In a small robot arm the upper arm has two sides, and this is the one away from the servo. Measured from the shoulder axis, x along the arm and y forward, in mm, it carries the elbow's M3 pivot screw at (80, 0), which loads it with 30 N at most. It cannot reach the shoulder itself, since the turret's front fills the space out to 22.2 mm from that axis; an outrigger on its outer face carries it there, with an M3 thread at (37, −1.8). A 3 mm web joins it square on at y = −8.65 to −5.65, with 6 mm tabs at x = 27.5 and 62; the first runs on through the outrigger, and keeps it from turning about its screw. A locking piece for the web needs a fixed M3 screw at (48.5, −2.5), from the inner side. Indoor use, 300 a year.

The bar starts 22.6 mm from the shoulder axis, just clear of the turret, and ends 4.5 mm past the elbow. It is a flat piece of 3 mm acrylic, cut by laser.

The web lies behind the line of the pivots, so the bar is 15 mm wide, from y = 4.5 back to −10.5, and closes round both web slots. These are 6.15 by 3.3 mm, with the larger play across the sheet.

With 30 N at the elbow, the moment at the outrigger's screw is 30 × 43 = 1290 N mm. The section there, less its hole, has a modulus of about 105 mm³, so the stress is 12 MPa. That is low for acrylic.

Elbow and outrigger screws pass 3.2 mm holes, as their threads are in the neighbours. The locking piece's screw needs its thread here, so that hole is tapped M3. A short cross slot lies near the elbow.

CAD program (CadQuery, mm):

```python
"""Far upper bar."""

import cadquery as cq

T = 3  # every plate
M3 = 3
CLEAR_D = 3.2  # an M3 screw passes or turns
FIT = 0.3  # of a sheet, nut or servo in its opening: the sheet's thickness strays by 0.24
CUT_FIT = 0.15  # between two cut edges
TAB = 6
UPPER_ARM = 80
BAR_W = 11
WEB_Y = -BAR_W / 2 - CUT_FIT - T / 2
WEB_FROM = 22.6
WEB_TO = 68
FAR_WEB_TABS = (27.5, 62)
COTTER_AT = (48.5, -2.5)
FAR_BAR = [(WEB_FROM, 4.5, 2), (84.5, 4.5, 4), (84.5, -8.5, 3), (72, -9.5), (WEB_TO, -10.5, 3), (WEB_FROM, -10.5, 1)]
FAR_BAR_SLOT = ((71, -2), 6, 2.4)  # middle, length, width
OUTRIGGER_SCREW = (37, -1.8)
AT_ELBOW = (UPPER_ARM, 0)


def outline(*corners):
    """A plate through corners (x, y), or (x, y, radius) where they are rounded."""
    plate = cq.Workplane("XY").polyline([c[:2] for c in corners]).close().extrude(T)
    for x, y, r in (c for c in corners if len(c) == 3):
        plate = plate.edges("|Z").edges(cq.selectors.NearestToPointSelector((x, y, T / 2))).fillet(r)
    return plate


at, length, width = FAR_BAR_SLOT
slot = cq.Workplane("XY").center(*at).rect(width, length).extrude(T).edges("|Z").fillet(0.5)

result = (
    outline(*FAR_BAR)
    .cut(slot)
    .faces(">Z")
    .workplane(origin=(0, 0, 0))
    .pushPoints([(x, WEB_Y) for x in FAR_WEB_TABS])
    .rect(TAB + CUT_FIT, T + FIT)
    .cutThruAll()
    .pushPoints([AT_ELBOW, OUTRIGGER_SCREW])
    .hole(CLEAR_D)
    .pushPoints([COTTER_AT])
    .hole(M3)
)
```
